- Spacer under a quadcopter's tail block. It seats a USB socket board and holds the radio aerial.
- Datum: midway between two M2 screws, 21.2 mm apart, on the lower plate. The tail block sits 5 mm above and the screws clamp the stack.
- USB board: 5.6 x 11 x 0.8 mm, centred 0.3 mm ahead of the datum, top face 3.9 mm up. The socket on it is 8.94 mm wide and opens backward. Four 0.6 mm wires leave forward, side by side.
- Aerial: a rod 1.6 mm thick, with a hub 11.5 mm wide at its middle, lying across the tail, 9 mm behind the datum and 0.9 mm up. It must survive snags and come off without tools.
- The aerial's 0.8 mm lead runs forward along the plate.
- 3,000 a year.

The aerial decides the material. It sticks out sideways and will snag, so its holders must bend and let go. TPU does that, and injection moulding makes hooks and spacer in one piece.

Two hooks reach back, 7.9 mm either side of centre. Each ends in an eye with a 1.6 mm hole and a 1 mm slot underneath, so the rod snaps in from below. The hooks are about 2.3 mm wide and thicken to 3.8 at the root, where they bend most.

The body fills the 5 mm under the tail block, with 2.2 mm holes for the screws. A pocket 1.9 mm deep takes the USB board, with 0.15 mm of play all round, and the block above closes it in. A 2.4 mm notch leads the four wires out forward. A channel 1 mm square along the sole takes the aerial's lead, so the clamped foot does not pinch it.

The part in CadQuery (millimetres):

```python
"""Tail foot."""

import math
import cadquery as cq

PLATE_T = 2
PAD_T = 1.5
FLOOR = PAD_T + PLATE_T  # top of the lower plate
M2_CLEAR = 2.2
DRAFT = 0.75
TAIL_X, TAIL_Y, TAIL_LOBE_R = -51, 10.6, 4.2
TAIL_END = TAIL_X - TAIL_LOBE_R
FOOT_H = 5
TAIL_PLAN = [(-46.3, 9.5), (-49, 14), (-52, 14), (TAIL_END, 7.5)]
USB_Z = 7.4
USB_W = 8.94
USB_L = 7.3
USB_X, USB_BOARD, USB_BOARD_X, USB_NOTCH = -55.6, (5.6, 11, 0.8), -50.7, 2.4
AERIAL_X = -60
AERIAL_Z = 4.4
AERIAL_D = 1.6
COAX_GROOVE = 1
FINGER_Y, FINGER_W, EYE_R, EYE_GAP, FINGER_ROOT, ROOT_W = 7.9, 2.2, 2.2, 1, (-53, -56, 2), 3.8


def polar(radius, angle, centre=(0, 0)):
    return (centre[0] + radius * math.cos(math.radians(angle)), centre[1] + radius * math.sin(math.radians(angle)))


def both_sides(points):
    """A closed outline from the points of its left side."""
    return [*points, *[(x, -y) for x, y in reversed(points)]]


TAIL_SCREWS = [(TAIL_X, -TAIL_Y), (TAIL_X, TAIL_Y)]
BLOCK_Z = FLOOR + FOOT_H
USB_PLAY = 0.1


def finger():
    """A hook for one arm of the receiver's aerial, on y = 0."""
    eye, (inside, knee, low) = (AERIAL_X, AERIAL_Z - FLOOR), FINGER_ROOT
    arm = (
        cq.Workplane("XZ")
        .polyline([(inside, low), (inside, FOOT_H), (knee, FOOT_H), polar(EYE_R - 0.02, 115, eye), eye, polar(EYE_R - 0.02, -50, eye), (knee, low)])
        .close()
        .extrude(FINGER_W, both=True)
    )
    ring = cq.Workplane("XZ").moveTo(*eye).circle(EYE_R).extrude(FINGER_W, both=True)
    bore = cq.Workplane("XZ").moveTo(*eye).circle(AERIAL_D / 2).extrude(2 * FINGER_W, both=True)
    gap = cq.Workplane("XZ").moveTo(eye[0], eye[1] - EYE_R).rect(EYE_GAP, 2 * EYE_R).extrude(2 * FINGER_W, both=True)
    sides = (
        cq.Workplane("XY", origin=(AERIAL_X, 0, eye[1] - EYE_R))
        .rect(30, FINGER_W + 0.1)
        .extrude(FOOT_H + EYE_R, taper=DRAFT)
    )
    return arm.union(ring).cut(bore).cut(gap).intersect(sides)


def make_tail_foot():
    """z = 0 on the lower plate, x forward; the datum between the screws is at x = -51.
    FLOOR, USB_Z, AERIAL_Z and BLOCK_Z are heights above the ground, 3.5 mm below z = 0."""
    hook, (length, width, thickness), (inside, knee, low) = finger(), USB_BOARD, FINGER_ROOT
    foot = cq.Workplane("XY").polyline(both_sides(TAIL_PLAN)).close().extrude(FOOT_H, taper=DRAFT)
    for y in (-FINGER_Y, FINGER_Y):
        root = (  # the roots of the hooks
            cq.Workplane("XY", origin=((inside + knee) / 2, y, low))
            .rect(inside - knee, ROOT_W)
            .extrude(FOOT_H - low, taper=DRAFT)
        )
        foot = foot.union(hook.translate((0, y, 0))).union(root)
    board = (
        cq.Workplane("XY", origin=(USB_BOARD_X, 0, FOOT_H))
        .rect(length + 3 * USB_PLAY, width + 3 * USB_PLAY)
        .extrude(USB_Z - thickness - BLOCK_Z, taper=DRAFT)
    )
    plug = (
        cq.Workplane("XY", origin=(USB_X, 0, FOOT_H))
        .rect(USB_L, USB_W + 2 * USB_PLAY)
        .extrude(USB_Z - BLOCK_Z)
    )
    notch = (
        cq.Workplane("XY", origin=(TAIL_PLAN[0][0], 0, FOOT_H))
        .rect(length, USB_NOTCH)
        .extrude(USB_Z - BLOCK_Z)
    )
    # channel for the aerial's lead
    channel = cq.Workplane("XY", origin=(TAIL_X, 0, 0)).box(12, COAX_GROOVE, COAX_GROOVE, centered=(True, True, False))
    screws = cq.Workplane("XY").pushPoints(TAIL_SCREWS).circle(M2_CLEAR / 2).extrude(2 * FOOT_H)
    return foot.cut(board).cut(plug).cut(notch).cut(channel).cut(screws)


result = make_tail_foot()
```
